The thin skins of a drone's outer wing need support between the spar and the web ahead of the aileron, or they pant and buckle. One piece per wing, 300 a year.

Sizes in mm: x from the aircraft's centreline, y aft from the wing's reference line.

- The 22 mm spar runs from y 91 at x 1208 to y 142 at x 1758. It doesn't touch the skins; a support ahead of it, from y 73 to y 125, does. The rear web runs from y 207 to y 224 over the same length.
- A servo opening ends at x 1204. The tip rib's inner face is at x 1759.5.
- Midway between spar and rear web, the skins stand about 34 apart at the inner end and 28 at the outer.
- A 3 mm rib crosses at x 1460. It can be slotted from above, to half its height.
- Air load on a skin: about 950 N/m² at 3.8 g.
- The skins grow in the sun; the support must not mark them.

Each skin spans up to 134 mm between the front support and the rear web. A web near the middle carries half of that: 950 N/m² × 67 mm, or 64 N per metre. Over a 5 mm glue edge this is 0.013 MPa, so rigid foam is strong enough. It's also light, and soft enough not to print through the skin.

The web is one flat 5 mm piece, 551 mm long, cut with a steel-rule die. It runs from y 150 to y 185, roughly midway between the spar and the rear web. It starts 4 mm outboard of the servo opening and stops 1.5 mm short of the tip rib.

Top and bottom follow the skins, with about 0.15 mm for glue at the face where each skin is closer, so the height falls from about 33 to 28 mm. The die cuts the edges square, but the upper skin drops aft: over the rear half of the thickness by 0.4 mm at the inner end and 0.3 mm at the outer. A top set by the skin's height at mid-thickness would stand up to 0.3 mm into the skin at its rear corner and could mark it. Set by the rear face, it clears the skin there and leaves up to 0.9 mm at its front corner. An elastic paste glue fills this wedge over the full 5 mm and gives as the skin grows; it takes about 1 g more glue per web. The edges need no sanding, and the same piece fits the left and right wings. One slot, 3.8 mm wide and open below, reaches half height and drops over the 3 mm rib. The two pieces then hold each other upright until the skins close.

The model, in build123d:

```python
"""Outer core web, drawn flat: x along it from its inner end, y up from the wing's chord plane, z from mid-thickness, forward in the left wing and aft in the right."""

import math
from bisect import bisect
from build123d import *

CUT = Mode.SUBTRACT
BOND = 0.15  # glue line between a skin and what it lies on
RIB = 3
WING_FOIL = {1: (0.243, 0.75, 0.22, -0.41), -1: (0.033, 0.25, 0.13, -0.02)}
EDGE = 1.2  # half of the blunt trailing edge
WING_WALL = 1
PANEL_JOINT = 580
TIP_JOINT = 1780
OUTER = [(PANEL_JOINT, -111, 258, 1, 0), (TIP_JOINT, 71, 296, 1, 0)]
RIB_X = {"middle": 340, "boom": 505.75, "joiner": 765, "third": 955, "compass": 1460, "tip": 1761}
CORE = 5
CORE_WEBS = {"front": ((767, 32), (1758, 125)), "middle": ((585, 80), (1147, 116)), "back": ((585, 130), (1147, 166)), "outer": ((1208, 150), (1758, 185))}
AILERON_X, HINGE_SWEEP = 1150, math.degrees(math.atan2(OUTER[1][2] - OUTER[0][2], TIP_JOINT - PANEL_JOINT))
HINGE = Pos(AILERON_X, 220, 5.9) * Rot(Z=HINGE_SWEEP)
SERVO_RIB_X = 24


def straight(rows, u):
    """The row at u, on straight lines between the given rows."""
    k = min(max(bisect([r[0] for r in rows], u) - 1, 0), len(rows) - 2)
    return [a + (b - a) * (u - rows[k][0]) / (rows[k + 1][0] - rows[k][0]) for a, b in zip(rows[k][1:], rows[k + 1][1:])]


def tapered(rows, x):
    """The row at x of a wing whose surface runs straight from row to row."""
    lead, trail, deep, rise = straight([(at, a, b, thick * (b - a), rise) for at, a, b, thick, rise in rows], x)
    return lead, trail, deep / (trail - lead), rise


def spread(a, b, count):
    return [a + (b - a) * k / (count - 1) for k in range(count)]


def curve(points, closed=False):
    return Edge.make_spline([Vector(p) for p in points], periodic=closed, parameters=list(range(len(points) + closed)))


def foil_side(shape, row, side, inset=0.0, upto=None, count=22):
    """One side of an aerofoil as (y, z), from its nose to its trailing edge or to y = upto."""
    lead, trail, thick, rise = (*row, 0)[:4]
    slope, knee, nose, full = shape[side]

    def at(t):
        fade = max(1 - t * t / knee, 0) ** 3
        high = slope * (1 - t * t) + fade * (nose * t - slope + full * t * t / knee)
        return lead + (trail - lead) * t * t, (trail - lead) * thick * high + EDGE * (1 - fade)
    points = [(lead + inset, rise)]
    for t in spread(0, math.sqrt(((trail - inset if upto is None else upto) - lead) / (trail - lead)), count)[1:]:
        (y, z), (y0, z0), (y1, z1) = at(t), at(t - 1e-4), at(t + 1e-4)
        run = math.hypot(y1 - y0, z1 - z0)
        points.append((y + inset * (z1 - z0) / run, rise + side * (z - inset * (y1 - y0) / run)))
    return points


def foil_height(shape, row, y, side, inset=0.0):
    return foil_side(shape, row, side, inset, y, 2)[-1][1]


def cornered(corners):
    """A closed outline in the XY plane through (x, y) or (x, y, corner radius)."""
    points, edges, ends = [Vector(*c[:2]) for c in corners], [], []
    for k, corner in enumerate(corners):
        p = points[k]
        back, on = (points[k - 1] - p).normalized(), (points[(k + 1) % len(points)] - p).normalized()
        radius, half = (*corner, 0)[2], math.radians(back.get_angle(on)) / 2
        ends.append((p + back * radius / math.tan(half), p + on * radius / math.tan(half)))
        if radius:
            edges.append(Edge.make_three_point_arc(ends[k][0], p + (back + on).normalized() * radius * (1 / math.sin(half) - 1), ends[k][1]))
    return Wire(edges + [Edge.make_line(ends[k - 1][1], ends[k][0]) for k in range(len(ends)) if (ends[k - 1][1] - ends[k][0]).length > 1e-6])


def oblong(x, y, radius=0):
    (x0, x1), (y0, y1) = sorted(x), sorted(y)
    return [(x0, y0, radius), (x1, y0, radius), (x1, y1, radius), (x0, y1, radius)]


def seen_from(place, point):
    """A point in the axes of a place."""
    return Plane(place).to_local_coords(Vector(point))


def point_of(place, *point):
    return (place * Pos(*point)).position


def plate(outline, thick, *windows, holes=()):
    """A flat piece about the XY plane, with windows and round holes (x, y, diameter)."""
    with BuildPart() as part:
        with BuildSketch():
            add(Face(outline if isinstance(outline, Wire) else cornered(outline)))
            for corners in windows:
                add(Face(corners if isinstance(corners, Wire) else cornered(corners)), mode=CUT)
            for x, y, d in holes:
                with Locations((x, y)):
                    Circle(d / 2, mode=CUT)
        extrude(amount=thick / 2, both=True)
    return part.part


UP = Vector(0, 0, 1)


def rib_place(x):
    return Plane.YZ.offset(x).location


def crossing(place, ends):
    """Where a core web's middle line crosses a rib, or None."""
    a, b = (seen_from(place, (*end, 0)) for end in ends)
    return Vector(*ends[0]) + (Vector(*ends[1]) - Vector(*ends[0])) * (a.Z / (a.Z - b.Z)) if a.Z * b.Z < 0 else None


def inner_height(shape, rows, wall, at, side):
    return foil_height(shape, tapered(rows, at.X), at.Y, side, wall + BOND)


def half_lap(shape, rows, wall, at):
    return sum(inner_height(shape, rows, wall, at, side) for side in (1, -1)) / 2


def core_place(ends):
    return Plane(Vector(*ends[0]), Vector(*ends[1]) - Vector(*ends[0]), (Vector(*ends[1]) - Vector(*ends[0])).cross(UP)).location


def core_web(shape, rows, wall, ends, ribs, *windows):
    """Stands between the two skins, slotted from below for the ribs that it crosses; its square edges clear the skins at both faces."""
    place, long = core_place(ends), math.dist(*ends)
    height = lambda s, side: side * min(side * inner_height(shape, rows, wall, point_of(place, s, 0, z), side) for z in (-CORE / 2, CORE / 2))
    top, foot = ([(s, height(s, side)) for s in spread(0, long, 6)] for side in (1, -1))
    spots = [(seen_from(place, at).X, half_lap(shape, rows, wall, at)) for at in (crossing(rib_at, ends) for rib_at in ribs) if at]
    slots = [oblong((s - RIB / 2 - 0.4, s + RIB / 2 + 0.4), (-40, z)) for s, z in spots]
    return plate(Wire([curve(top), curve(foot), *(Edge.make_line(top[k], foot[k]) for k in (0, -1))]), CORE, *slots, *windows)


HINGE_RIB, SERVO_RIB = HINGE * rib_place(-RIB / 2), HINGE * rib_place(SERVO_RIB_X)


def wing_core_web(name, *windows):
    ribs = [HINGE_RIB, SERVO_RIB, *(rib_place(RIB_X[rib_name]) for rib_name in ("joiner", "third", "compass"))]
    return core_web(WING_FOIL, OUTER, WING_WALL, CORE_WEBS[name], ribs, *windows)


result = wing_core_web('outer')
```
